Circuit boards ride through a soldering machine on a loose carrier, which the operator loads by hand and sets into a fixture. Positions are from the carrier's middle, x across, y along.
- Board: 112 x 250 x 1.6, corner radius 6, tooling holes of 3 at (-30, -120) and (15, 120). Parts hang 6 below it, none within 7 of its long edges or 11 of its short ones.
- The fixture's corners leave 164 x 332. Its base has locating bushes at x = -70 and 9 mm holes at x = 70, both at y = -150 and 135.
- Locating pins and feet have 6 mm shanks, the board's pins 3 mm.
- A lid lies on top, on 4 mm pins at (-40, -150) and (40, 150). A latch at each short end, on two M3 screws 30 apart and 7 above the carrier's underside, catches the lid's 3 mm step 17 above that underside.
- A 500 °C iron works on the board.
- It must seat one way round only. 600 a year.

The iron's heat should stay in the joint, so I choose phenolic laminate, which conducts far less than aluminium and stands brief heat. It is milled from plate.

The latches set the thickness: 17 less the lid's step is 14. At 163 x 331 the carrier has 0.5 mm of room each side in the fixture. Its lower edge is bevelled 2 mm inward over 3.5 mm of height, so that it finds its way between the corners.

The board lies in a seat 1.6 deep with 0.2 mm of room each side, flush with the top. Below it a pocket of 100 x 230 goes 9 deep, which leaves 7.4 for hanging parts and a 5 mm floor. A cross pocket reaches 19 past each long edge, for a finger.

Two reamed holes take the locating pins and two the feet. Their rows at -150 and 135 are unequal, so a carrier turned round doesn't seat.

CAD program (build123d, mm):

```python
"""Pallet."""

import math
from build123d import *

DOWN = (0, 0, -1)
RIGHT = (1, 0, 0)
FRONT = (0, -1, 0)
REAR = (0, 1, 0)
CUT = Mode.SUBTRACT
PITCH = {3: 0.5, 4: 0.7, 5: 0.8, 6: 1, 8: 1.25}
CORE = {3: 2.5, 4: 3.3, 5: 4.2, 6: 5, 8: 6.8}
PRESS_BORE = {3: 2.98, 4: 3.98, 6: 5.98, 12: 11.98}


def pair(half, middle=0):
    return (middle - half, middle + half)


def grid(xs, ys, zs):
    """Every point with one of these x, y and z."""
    xs, ys, zs = (v if isinstance(v, tuple) else (v,) for v in (xs, ys, zs))
    return [(x, y, z) for x in xs for y in ys for z in zs]


BOARD_T = 1.6


def frame(origin, x_way, z_way):
    return Location(Plane(origin=origin, x_dir=x_way, z_dir=z_way))


def within(place, points):
    """Points given in a frame, as seen from outside it."""
    return [tuple((place * Pos(*p)).position) for p in points]


PALLET_W = 163
PALLET_L = 331
PALLET_T = 14
WORK_W, WORK_L, LID_DOWELS = 112, 250, [(-40, -150, 0), (40, 150, 0)]
PALLET_PINS, PALLET_FEET = (grid(x, (-150, 135), 0) for x in pair(70))
LEAD_IN = 2
LEAD_IN_ANGLE = 30
WORK_PINS = [(-30, -120, 0), (15, 120, 0)]
LATCHES = [Rot(0, 0, a) * Pos(0, -PALLET_L / 2, 0) for a in (0, 180)]
LATCH_SCREWS = grid(pair(15), 0, 7)


def facing(points, way):
    """A place at each point, with its z along way."""
    return [frame(p, REAR if abs(way[0]) > 0.9 else RIGHT, way) for p in points]


def holes(points, way, d, depth):
    """Plain holes in the face that looks along way."""
    with Locations(*facing(points, way)):
        Cylinder(d / 2, depth, align=(Align.CENTER, Align.CENTER, Align.MAX), mode=CUT)


def tapped(points, way, m, depth, blind=True):
    holes(points, way, m, depth)
    if blind:
        holes(points, way, CORE[m], depth + 2 * PITCH[m])


def pockets(places, length, width, radius, depth):
    with BuildSketch(*places, mode=Mode.PRIVATE) as sketch:
        if 2 * radius < width:
            RectangleRounded(length, width, radius)
        else:
            SlotOverall(length, width)
    extrude(sketch.sketch, amount=-depth, mode=CUT)


with BuildPart() as pallet:
    with BuildSketch():
        RectangleRounded(PALLET_W, PALLET_L, 5)
    extrude(amount=PALLET_T)
    sole = pallet.faces().sort_by(Axis.Z)[0]
    chamfer(sole.edges(), LEAD_IN, LEAD_IN / math.tan(math.radians(LEAD_IN_ANGLE)), reference=sole)  # leads it in between the corners
    pockets([Pos(0, 0, PALLET_T)], WORK_W + 0.4, WORK_L + 0.4, 5.5, BOARD_T)  # the board's seat
    pockets([Pos(0, 0, PALLET_T)], WORK_W - 12, WORK_L - 20, 6, 9)  # room for its parts
    pockets([Pos(0, 0, PALLET_T)], WORK_W + 38, 24, 8, 9)  # a finger reaches under each long edge
    holes(PALLET_PINS + PALLET_FEET, DOWN, PRESS_BORE[6], PALLET_T)
    holes(WORK_PINS, DOWN, PRESS_BORE[3], PALLET_T)
    holes(LID_DOWELS, DOWN, 4, PALLET_T)  # H11, for ISO 8745 grooved pins
    for latch, way in zip(LATCHES, (FRONT, REAR)):
        tapped(within(latch, LATCH_SCREWS), way, 3, 10)

result = pallet.part
```
